Four long rods hold an air cylinder's stack of parts together. At four per cylinder we use 4,000 a year. Measure from the front face of the rear mount, with z running forward.

- The mount has 5/16-24 UNF threaded holes; up to 9 mm behind the datum may be used.
- The rod passes through 8.4 mm holes in the end blocks. A thread may lie inside them.
- Between the blocks, the barrel's surface is 4.47 mm from the rod's axis.
- The front plate's outer face is at z = 254.0 mm. A 1.6 mm washer and a 6.75 mm nut, also 5/16-24, go on it.
- The nut is tightened to 15 N m, which pulls about 9.4 kN.
- The tip must find its way into holes countersunk to 10 mm. Use is indoors.

At 4,000 a year, rolling beats cutting: it wastes no metal and leaves the shank at the thread's pitch diameter. The rod is C45 wire sized to 7.18 mm, and the 5/16-24 thread is rolled up from it at each end. The slimmer shank leaves 0.9 mm to the barrel.

The weakest section is the thread: 9,449 N / 37.4 mm² = 253 MPa, against 690 MPa yield for cold-drawn wire.

The rod is 272.3 mm long. That puts 9 mm into the mount and leaves 1 mm proud of the nut. The rear thread is 14 mm long, so it runs 5 mm past the mount's face and cannot jam on its run-out. The front thread is 19 mm, with about 11 mm to spare behind the nut, so the nut cannot reach its run-out.

A 0.8 mm chamfer points each end. Black oxide is enough indoors.

CAD program (CadQuery, mm):

```python
"""Tie rod. Here z = 0 is the front tip and z runs back toward the mount, whose front face lies at z = 263.3."""

import cadquery as cq

IN = 25.4
STROKE = 3 * IN  # net, as sold; the body has the NFPA lengths of a 6 in gross stroke, and stop tube and bosses fill the rest
TIE_THREAD = 5 / 16 * IN
HEAD_L = 1.5 * IN
CAP_L = 1 * IN
RETAINER_L = 3 / 8 * IN
BOSS_L = 1 / 4 * IN
PISTON_L = 1.125 * IN
STOP_L = 2.5 * IN
TUBE_L = PISTON_L + STOP_L + STROKE + 2 * BOSS_L
TIE_D = 7.18  # the blank for rolled 5/16-24 UNF-2A, whose pitch diameter is 7.13 to 7.22
TIE_FRONT_THREAD_L, TIE_REAR_THREAD_L = 19, 14
TIE_PROUD, TIE_CHAMFER = 1, 0.8
TIE_ENTRY = 9  # into the mount
NUT_L = 17 / 64 * IN
WASHER_L = 1 / 16 * IN
CAP_X = HEAD_L + TUBE_L
MOUNT_X = CAP_X + CAP_L
NUT_X = -RETAINER_L - WASHER_L - NUT_L
TIE_X = NUT_X - TIE_PROUD
TIE_L = MOUNT_X + TIE_ENTRY - TIE_X

result = (
    cq.Workplane("XY")
    .circle(TIE_THREAD / 2)
    .extrude(TIE_FRONT_THREAD_L)
    .faces(">Z")
    .workplane()
    .circle(TIE_D / 2)
    .extrude(TIE_L - TIE_FRONT_THREAD_L - TIE_REAR_THREAD_L)
    .faces(">Z")
    .workplane()
    .circle(TIE_THREAD / 2)
    .extrude(TIE_REAR_THREAD_L)
    .faces("<Z or >Z")
    .edges()
    .chamfer(TIE_CHAMFER)
)
```
